This plate closes the inner side of a crawler on a 40 kg tracked robot and carries its drive; two are needed a year. Positions are (forward, up) in mm from a datum on the floor. A bearing housing with a 29.7 pilot and three M4 threads on a 20.5 radius, the first straight ahead, sits at (-509, 86). Fixed 12 mm axles, each with a flat 4.5 above centre, stand 57 up at -290, -85 and 120. The nose axle at (243, 143) must shift 8 fore and aft; its tensioner's M4 screws land at (205, 130) and (205, 156). Chassis bars with M8 end threads meet the plate 83 up, at -405, -160 and 170. A 1.5 kg motor hangs from M5-threaded posts at (-468, 183), (-412, 127) and (-403, 192), its centre 125 inboard, under shocks of about 17 g. M4 guard screws land at (-484, 165) and (-430, 111).

The plate is a flat pattern of holes that must agree with each other, so it is laser-cut from 4 mm 5052-H32, and only the M4 holes for tensioner and guard are tapped afterwards.

The motor sets the shape at the rear. At 17 g it pulls with 1.5 x 9.81 x 17 = 250 N, which at 125 mm is 31 N m of bending in the plate. An ear therefore rises round the posts, with a 12 mm radius about the two upper ones, and its front edge runs out into the top edge with a 30 mm radius instead of a sharp corner.

The axle holes are D-shaped, 0.3 mm over the axle, so the axles cannot turn while their end screws are tightened. The nose axle gets a slot with 16 mm of travel and the same flat. The outline stays at least 24 mm from the centre of each fixed axle. Three windows between the holes take out weight where little load passes.

The part in FreeCAD (millimetres):

```python
"""Inner side plate."""

import math

import FreeCAD as App
import Part
from FreeCAD import Vector

SIDES = (-1, 1)
CLEAR = {2.5: 2.7, 3: 3.4, 4: 4.5, 5: 5.5, 6: 6.6, 8: 9}  # ISO 273
BEARING = {608: (8, 22, 7, 12.5), 6000: (10, 26, 8, 15.1), 6001: (12, 28, 8, 17.1), 6902: (15, 28, 7, 19.2)}  # bore, outside, width, inner ring
PILOT_PLAY = 0.3  # off a pilot that enters a laser-cut hole
PROFILE = 30
HALF = PROFILE / 2
DECK_Z = 100
DECK_T = 2
DECK_REAR = -420
DECK_FRONT = 185
MEMBER_YS, MEMBER_Z = (DECK_REAR + HALF, -160, DECK_FRONT - HALF), DECK_Z - DECK_T - HALF
TRACK_T = 5
GROUSER_H = 7
PLATE_T = 4
PLATE_RIM = 24
PLATE_BOSS = 34
WHEEL_D = 90
AXLE_FLAT = 4.5
CHEEK_D = 148
HOUSING_PILOT = 30
HOUSING_BOLT_R = 20.5
ROAD_Z = WHEEL_D / 2 + TRACK_T + GROUSER_H
ROAD_WHEELS = [(y, ROAD_Z) for y in (-290, -85, 120)]
NOSE_ANGLE, NOSE_L, NOSE_SLOT = 35, 150, 16
NOSE = (ROAD_WHEELS[-1][0] + NOSE_L * math.cos(math.radians(NOSE_ANGLE)), ROAD_Z + NOSE_L * math.sin(math.radians(NOSE_ANGLE)))
SPROCKET = (-509, CHEEK_D / 2 + TRACK_T + GROUSER_H)  # it stands on the floor as the last wheel, at 64 pitches of track
SIDE_WINDOWS = [
    [(-268, 48), (-181, 48), (-181, 94), (-268, 97)],
    [(-63, 48), (98, 48), (98, 84), (-63, 90)],
]
INNER_WINDOWS = [[(-360, 56), (-312, 50), (-312, 98), (-360, 100)]]
MOTOR_EAR_R, MOTOR_EAR_FOOT, MOTOR_EAR_BLEND = 12, (-340, MEMBER_Z), 30
TENSION_HOLES = 26
TENSION_BACK = 38
CHAIN_PITCH, CHAIN_TEETH, CHAIN_LINKS, CHAIN_ANGLE = 9.525, 15, 38, 45  # ISO 606 06B
CHAIN_SPAN = (CHAIN_LINKS - CHAIN_TEETH) / 2 * CHAIN_PITCH
DRIVE_POSTS = [(-12, 39), (-12, -39), (40, 0)]
CASE_SCREWS = [(-36, s * 38.5) for s in SIDES]
SHAFT_D = BEARING[6001][0]


def polar(radius, angle, about=(0, 0)):
    return (about[0] + radius * math.cos(math.radians(angle)), about[1] + radius * math.sin(math.radians(angle)))


def ring_of(radius, count, start=0, about=(0, 0)):
    return [polar(radius, start + 360 * k / count, about) for k in range(count)]


def along_chain(u, v):
    """A place on the side plate, from the drive motor's axis along and across the chain."""
    return polar(v, CHAIN_ANGLE + 90, polar(CHAIN_SPAN + u, CHAIN_ANGLE, SPROCKET))


def slab(wire):
    return Part.Face(wire).extrude(Vector(0, 0, PLATE_T))


def upright(shape):
    return [e for e in shape.Edges if e.BoundBox.ZLength > PLATE_T / 2]


def rounded(points, radius):
    block = slab(Part.makePolygon([Vector(*p) for p in points + points[:1]]))
    return block.makeFillet(radius, upright(block))


def pierce(points, d):
    return [Part.makeCylinder(d / 2, PLATE_T, Vector(*p)) for p in points]


def loop(circles):
    """The taut line round (centre, radius) circles that are listed anticlockwise: an arc and a straight for each."""
    pairs = list(zip(circles, circles[1:] + circles[:1]))
    outs = []
    for (a, p), (b, q) in pairs:
        dx, dy = b[0] - a[0], b[1] - a[1]
        outs.append(math.degrees(math.atan2(dy, dx) - math.acos((p - q) / math.hypot(dx, dy))))
    edges = []
    for k, ((a, p), (b, q)) in enumerate(pairs):
        middle = outs[k - 1] + (outs[k] - outs[k - 1]) % 360 / 2
        start, mid, end = [Vector(*polar(p, angle, a)) for angle in (outs[k - 1], middle, outs[k])]
        edges.append(Part.Arc(start, mid, end).toShape())
        edges.append(Part.LineSegment(end, Vector(*polar(q, outs[k], b))).toShape())
    return edges


def within(circles):
    return slab(Part.Wire(loop(circles)))


TENSION_SCREWS = [(NOSE[0] - TENSION_BACK, NOSE[1] + s * TENSION_HOLES / 2) for s in SIDES]


def axle_seat(place, travel=0):
    """The D-shaped hole, or the slot, that locates an axle's end and keeps it from turning."""
    r = (SHAFT_D + PILOT_PLAY) / 2
    flat = AXLE_FLAT + PILOT_PLAY / 2
    x = travel / 2
    w = math.sqrt(r**2 - flat**2)
    left, right = Vector(-x - w, flat, 0), Vector(x + w, flat, 0)
    if travel:
        low_left, low_right = Vector(-x, -r, 0), Vector(x, -r, 0)
        curves = [
            Part.Arc(left, Vector(-x - r, 0, 0), low_left),
            Part.LineSegment(low_left, low_right),
            Part.Arc(low_right, Vector(x + r, 0, 0), right),
        ]
    else:
        curves = [Part.Arc(left, Vector(0, -r, 0), right)]
    curves.append(Part.LineSegment(right, left))
    return slab(Part.Wire([c.toShape() for c in curves])).translated(Vector(*place))


knee = (ROAD_WHEELS[-1], PLATE_RIM)
plate = within([(SPROCKET, PLATE_BOSS), (ROAD_WHEELS[0], PLATE_RIM), knee, ((ROAD_WHEELS[-1][0], MEMBER_Z), HALF)])
front = within([knee, ((MEMBER_YS[2], MEMBER_Z), HALF + 4), (NOSE, PLATE_RIM), (TENSION_SCREWS[1], 12)])

# the ear carries the overhung drive motor, so its front edge runs out into the plate's top
ear = [MOTOR_EAR_FOOT, *[along_chain(*DRIVE_POSTS[k]) for k in (2, 0)]]
motor_ear = within([(SPROCKET, PLATE_BOSS), *[(spot, MOTOR_EAR_R) for spot in ear]])
plate = plate.multiFuse([front, motor_ear]).removeSplitter()
foot = Vector(*MOTOR_EAR_FOOT, PLATE_T / 2)
corner = min(upright(plate), key=lambda e: e.CenterOfMass.distanceToPoint(foot))
plate = plate.makeFillet(MOTOR_EAR_BLEND, [corner])

holes = [rounded(window, 10) for window in SIDE_WINDOWS + INNER_WINDOWS]
holes += [axle_seat(wheel) for wheel in ROAD_WHEELS]
holes.append(axle_seat(NOSE, NOSE_SLOT))
holes += pierce(TENSION_SCREWS, 4)
holes += pierce([SPROCKET], HOUSING_PILOT)
holes += pierce(ring_of(HOUSING_BOLT_R, 3, about=SPROCKET), CLEAR[4])
holes += pierce([(y, MEMBER_Z) for y in MEMBER_YS], CLEAR[8])
holes += pierce([along_chain(*p) for p in DRIVE_POSTS], CLEAR[5])
holes += pierce([along_chain(*p) for p in CASE_SCREWS], 4)

result = plate.cut(holes).removeSplitter()
Part.show(result)
```
